This is the wrist's half of a tool changer that a robot arm works by its own turning. The wrist's face is zero: ISO 9409-1-50-4-M6, with a 31.5 mm recess and a 6 mm pin. The tool's 63.94 mm plug comes in to 9 mm, and its 88 mm collar stops at 24 mm. The plug has a 55.4 mm groove round 15 mm height, with eight 8 mm entry notches, and locks with a 22.5° turn. Two holes in the collar, on a 79 mm circle at 45° and 225°, take the 4 mm pins of sprung plungers with 6 × 20 mm bodies.

A contact block, 28 mm across with a 14 mm stem, sits in the middle at 1.5 mm. In the parking rack, two sprung catches must stay back while the tool is locked, and move 2.2 mm inside the collar's edge, at 90° and 270°, once it is unlocked. The wrist gives 70 N m. It works in rain; 60 a year.

It is a round cup with holes, so I turn it from 6061 and drill it in a jig. Hard anodising follows, because the rack's catches slide on its rim.

The cup is 88 mm outside and 64 mm inside, on an 8 mm floor. The 12 mm wall has room for eight 5 mm bayonet pins and for the two plungers, which sit in reamed holes. With 70 N m of bending, the most loaded pin takes about 4 × 70 / (8 × 0.06) = 583 N, or 30 MPa in shear.

Two flats, 2.4 mm deep, work the rack's catches. Locked, the round rim holds them back; after the 22.5° turn the flats face them and let them in by 2.2 mm, with 0.2 mm to spare. One flat also takes an M5 membrane vent, so that no air is shut in as the sealed plug moves. Four countersunk M6 screws leave the floor clear. Metal on metal alone wouldn't seal the foot to the wrist's face: rain would creep along that seam, and through the 6.1 mm pin hole in the floor to the contacts. So I lay a 2 mm bead of MS polymer sealant on the wrist's face, all round outside the screws, before the foot is screwed down, and wipe off what comes out at the rim. I don't use silicone, as its vapour can leave an insulating film on contacts.

CAD program (FreeCAD, mm):

```python
"""Coupler foot. The half of the tool changer that stays on the wrist. The wrist's face is at z = 14, so heights here are 14 mm more than in the brief."""

import FreeCAD as App
import Part
from FreeCAD import Vector

CLEAR = {2.5: 2.9, 3: 3.4, 4: 4.5, 5: 5.5, 6: 6.6, 8: 9, 10: 11}
SUNK_HEAD, SUNK_BY = 2.24, 0.3  # ISO 10642: head over thread; depth of the head under a round face
LEAD_IN = 0.5


class ISO_FLANGE:  # ISO 9409-1-50-4-M6
    length = 14
    recess = 31.5
    circle = 50
    pin = 6


class COUPLER:
    foot_d = 88
    foot_top = 38
    floor = 8
    spigot = 64


class BAYONET:
    count = 8
    pin = (5, 16)
    z = 29
    turn = 22.5


class LATCH:
    circle = 79
    angle = 45
    body = (6, 20)


class CATCH:
    flat = 2.4
    flat_angle = 90


class BREATHER:  # on one of the flats; no air is shut in between foot and tool
    z = 25


class CONTACTS:
    stem = 14
    seat = 15.5
    pocket = 29


OUTWARD = App.Placement(Vector(0, 0, 0), App.Rotation(Vector(0, 1, 0), 90))


def circle_of(d, count, z, start=0):
    """Places on a bolt circle."""
    out = App.Placement(Vector(d / 2, 0, z), App.Rotation())
    return [App.Placement(Vector(0, 0, 0), App.Rotation(Vector(0, 0, 1), start + k * 360 / count)) * out for k in range(count)]


def cut_at(shape, places, tool):
    return shape.cut([tool.transformed(p.toMatrix()) for p in places])


def drill(shape, places, d, depth, above=0):
    return cut_at(shape, places, Part.makeCylinder(d / 2, depth + above, Vector(0, 0, -depth)))


def ream(shape, places, d, depth):
    """A blind H7 hole, with its pilot hole 0.5 mm deeper."""
    shape = drill(shape, places, d, depth)
    return drill(shape, places, d - 0.2, depth + 0.5)


def countersink(shape, places, d, depth, above=0.2):
    """Holes for ISO 10642 screws."""
    top = SUNK_HEAD * d / 2 + SUNK_BY + above
    height = top - d / 2
    shape = drill(shape, places, CLEAR[d], depth)
    return cut_at(shape, places, Part.makeCone(d / 2, top, height, Vector(0, 0, above - height)))


def turned(points):
    """Revolves (diameter, z) corners about z; a third number chamfers that corner."""
    corners, path = [Vector(p[0] / 2, 0, p[1]) for p in points], []
    for k, (p, here) in enumerate(zip(points, corners)):
        beside = (corners[k - 1], corners[(k + 1) % len(points)])
        path += [here + (other - here).normalize() * p[2] for other in beside] if len(p) > 2 else [here]
    face = Part.Face(Part.makePolygon(path + path[:1]))
    return face.revolve(Vector(0, 0, 0), Vector(0, 0, 1), 360)


def bayonet_pins(d):
    return [p * OUTWARD for p in circle_of(d, BAYONET.count, BAYONET.z, LATCH.angle - BAYONET.turn)]


def latch_places(z):
    return circle_of(LATCH.circle, 2, z, LATCH.angle)


def foot_flats():
    return [p * OUTWARD for p in circle_of(COUPLER.foot_d - 2 * CATCH.flat, 2, BREATHER.z, CATCH.flat_angle)]


def foot_screws():
    return circle_of(ISO_FLANGE.circle, 4, ISO_FLANGE.length + COUPLER.floor, 45)


FOOT_FACE = COUPLER.foot_top - 0.1

c, f = COUPLER, ISO_FLANGE
floor = f.length + c.floor
part = turned([(CONTACTS.stem, f.length - 4), (f.recess - 0.02, f.length - 4, LEAD_IN), (f.recess - 0.02, f.length), (c.foot_d, f.length, LEAD_IN), (c.foot_d, FOOT_FACE, LEAD_IN), (c.spigot, FOOT_FACE, 1),
               (c.spigot, floor), (CONTACTS.pocket, floor, LEAD_IN), (CONTACTS.pocket, CONTACTS.seat), (CONTACTS.stem, CONTACTS.seat)])
part = cut_at(part, foot_flats(), Part.makeBox(c.foot_d, c.foot_d, CATCH.flat + 1, Vector(-c.foot_d / 2, -c.foot_d / 2, 0)))
part = drill(part, foot_flats()[1:], 5, (c.foot_d - c.spigot) / 2, above=1)
part = countersink(part, foot_screws(), 6, c.floor, above=1)
part = drill(part, [App.Placement(Vector(f.circle / 2, 0, floor), App.Rotation())], f.pin + 0.1, c.floor)  # right through; a bead of sealant on the wrist's face, outside screws and pin, keeps rain out
part = drill(part, bayonet_pins(c.foot_d), BAYONET.pin[0], (c.foot_d - c.spigot) / 2 + 1, above=1)
part = ream(part, latch_places(FOOT_FACE), *LATCH.body)

result = part.removeSplitter()
Part.show(result)
```
